This is the front half of the pressure housing of a small rotary vane actuator. 10,000 are needed a year. Datum: the seam with the rear half; angles run from the top.

- Chamber: 35 mm bore, 15.5 mm deep from the seam. The rubber lips of the turning vane and of a fixed stopper seal on its walls.
- Behind its end wall, in line: a pressed ring 18 × 4 mm, a ball bearing 16 × 5 mm, an 8 mm shaft.
- A mounting plate meets the front face, 18.5 mm from the seam. Its socket is 21 mm H7, 7.4 mm deep. Two opposite M5 screws on a 43 mm circle reach 8.2 mm in; the plate may be turned in 60 degree steps.
- Three M4 screws at 0, 120 and 240 degrees on that circle reach 9 mm in from the seam; two 3 × 8 mm dowels sit at 90 and 270.
- Two 4.3 mm pegs, 2 mm long, enter the end wall 13 mm below the axis, 9.6 mm apart.
- The rear half's port pad, 24 mm wide, meets the seam at the bottom.
- Outside diameter: 50 mm at most, but for the pad, whose flat face lies 25 mm below the axis.
- Air 1.0 MPa, proof 1.5 MPa; bearing load 490 N; 5 to 60 °C. The bearing load is the most that a blow on a stop gives; air alone gives 400 N.

The outside is a plain drafted drum with a boss, so at 10,000 a year it is die-cast in A380. Chamber, ring seat and bearing seat are then turned in one chucking, which keeps them on one axis. Impregnation closes pores that the cutting opens.

The bearing doesn't fit within the 18.5 mm length, so its seat runs on into a boss 7.2 mm high that also centres the plate. A shoulder of 14 mm bore touches only the bearing's outer ring.

Six M5 holes allow the 60 degree steps. Three of them share an axis with the M4 holes; the two screws' tips stay 1.3 mm apart, and the M4 thread keeps 7.8 mm of length.

The end wall is 3 mm thick. The peg holes, 2.2 mm deep, leave 0.8 mm there, which is thin but spans only 4.5 mm. The bore's edge at the seam is broken by 5 degrees over 0.3 mm. The port pad is carried on across the seam.

CAD program (CadQuery, mm):

```python
"""Front body. Origin at the seam, on the shaft's axis; X points up and Z toward the rear half, so the output end, with the plate, lies at -Z."""

from math import cos, radians, sin, tan
import cadquery as cq

SIDES = (1, -1)  # right and left, seen from the output end
BODY_D = 50
SEAM_AT = 18.5
BOLT_R = 43 / 2
SCREW_ANGLES = (0, 120, 240)
LUG_ANGLES = (60, 180, 300)
EDGE = 0.3
CAST_DRAFT = 0.7
M5 = 5
M5_CORE = 4.2
M4 = 4
M4_CLEAR = 4.3
SOCKET_D = 21
BORE_D, CHAMBER_L, CHAMBER_AT = 35, 30, 18
FRONT_DEPTH = CHAMBER_L / 2 + SEAM_AT - CHAMBER_AT
MOUTH_ANGLE, MOUTH_L = 5, 0.3  # the bore's edge at the seam is only just broken, since both lips seal across it
LEAD_IN, LEAD_IN_L = 15, 0.5  # degrees and length, at the mouth of the bearing's seat
BOSS_D = SOCKET_D - 0.04
FRONT_BOSS_H = 7.2
SHAFT_HOLE = 8.5
BEARING_D, BEARING_W, BEARING_ROOM = 16, 5, 0.05
SHOULDER_D, SHOULDER_RELIEF = 14, 0.2  # touches the outer ring only
BACKUP_D = 18
BACKUP_L = 4
SEAT_DEPTH = BACKUP_L + BEARING_ROOM + BEARING_W  # from the end wall
MOUNT_THREAD_L = 9.4
TAP_ROOM = 1.3
DOWEL_D = 3
DOWEL_ANGLES = (90, 270)
DOWEL_PRESS = 2.98
DOWEL_HOLE_L = 5
PAD_W = 24
PAD_FROM = 14
PAD_H = 25
PAD_LEAN = 8
PEG_X = 13
PEG_PITCH = 9.6
PEG_HOLE, PEG_HOLE_L, PEG_CHAMFER = 4.5, 2.2, 0.2


def polar(radius, angle):
    return radius * cos(radians(angle)), radius * sin(radians(angle))


def bolt_points(angles):
    return [polar(BOLT_R, a) for a in angles]


def slope(length, angle):
    return length * tan(radians(angle))


def chamber_wall(depth):
    """From the seam inward, as (radius, depth): the bore and its end wall."""
    bore = BORE_D / 2
    return [(bore + slope(MOUTH_L, MOUTH_ANGLE), 0), (bore, MOUTH_L), (bore, depth)]


def seat_wall(depth):
    """From the end wall inward: the back-up ring's seat and step, the bearing's seat and shoulder."""
    step, floor = depth + BACKUP_L, depth + SEAT_DEPTH
    return [(BACKUP_D / 2, depth), (BACKUP_D / 2, step), (BEARING_D / 2 + slope(LEAD_IN_L, LEAD_IN), step), (BEARING_D / 2, step + LEAD_IN_L),
            (BEARING_D / 2, floor), (SHOULDER_D / 2, floor), (SHOULDER_D / 2, floor + SHOULDER_RELIEF), (SHAFT_HOLE / 2, floor + SHOULDER_RELIEF)]


def half_section(length, depth, boss, way):
    """A body half from the seam outward: chamber, seats and boss."""
    # The finely turned seam faces close without a gasket, on a printed film of anaerobic flange sealant. Only the three body screws
    # clamp the seam; the land between them and the bore, where they press hardest, is 1.8 wide. Each half is resin-impregnated once cut
    rim, end = BODY_D / 2, BODY_D / 2 - slope(length, CAST_DRAFT)
    outside = [(SHAFT_HOLE / 2, length + boss), (BOSS_D / 2 - EDGE, length + boss), (BOSS_D / 2, length + boss - EDGE), (BOSS_D / 2, length),
               (end - EDGE, length), (end, length - EDGE), (rim - slope(EDGE / 2, CAST_DRAFT), EDGE / 2), (rim - EDGE / 2, 0)]
    return [(r, way * z) for r, z in chamber_wall(depth) + seat_wall(depth) + outside]


def pad_outline():
    """The port pad under the body, at the seam."""
    outer, inner = PAD_W / 2, PAD_W / 2 + slope(5, PAD_LEAN)
    points = [(-PAD_H, -outer), (5 - PAD_H, -inner), (5 - PAD_H, inner), (-PAD_H, outer), (-PAD_H, -outer)]
    return cq.Sketch().polygon(points).vertices("<X").fillet(0.5)


PEG_POINTS = [(-PEG_X, s * PEG_PITCH / 2) for s in SIDES]

seam = cq.Workplane("XY")
output_end = cq.Workplane(cq.Plane(origin=(0, 0, -SEAM_AT), xDir=(1, 0, 0), normal=(0, 0, -1)))
end_wall = cq.Workplane("XY", origin=(0, 0, -FRONT_DEPTH))

pad = cq.Workplane("XY").placeSketch(pad_outline()).extrude(PAD_FROM - SEAM_AT, taper=CAST_DRAFT)

body = (
    cq.Workplane("XZ")
    .polyline(half_section(SEAM_AT, FRONT_DEPTH, FRONT_BOSS_H, -1))
    .close()
    .revolve(360, (0, 0, 0), (0, 1, 0))
    .union(pad)
)
body = (
    body.copyWorkplane(seam)
    .pushPoints(bolt_points(SCREW_ANGLES))
    .cskHole(M4, M4_CLEAR, 90, SEAM_AT)
)
body = (
    body.copyWorkplane(output_end)
    .pushPoints(bolt_points(SCREW_ANGLES + LUG_ANGLES))
    .cboreHole(M5_CORE, M5, MOUNT_THREAD_L, MOUNT_THREAD_L + TAP_ROOM)
)
body = (
    body.copyWorkplane(seam)
    .pushPoints(bolt_points(DOWEL_ANGLES))
    .cskHole(DOWEL_PRESS, DOWEL_D + 2 * EDGE, 90, DOWEL_HOLE_L)
)
peg_mouths = cq.selectors.BoxSelector(
    (-PEG_X - PEG_HOLE, -PEG_PITCH, -FRONT_DEPTH - 0.1),
    (-PEG_X + PEG_HOLE, PEG_PITCH, -FRONT_DEPTH + 0.1),
    boundingbox=True,
)
body = (
    body.copyWorkplane(end_wall)
    .pushPoints(PEG_POINTS)
    .hole(PEG_HOLE, PEG_HOLE_L)
    .edges(peg_mouths)
    .chamfer(PEG_CHAMFER)
)

result = body
```
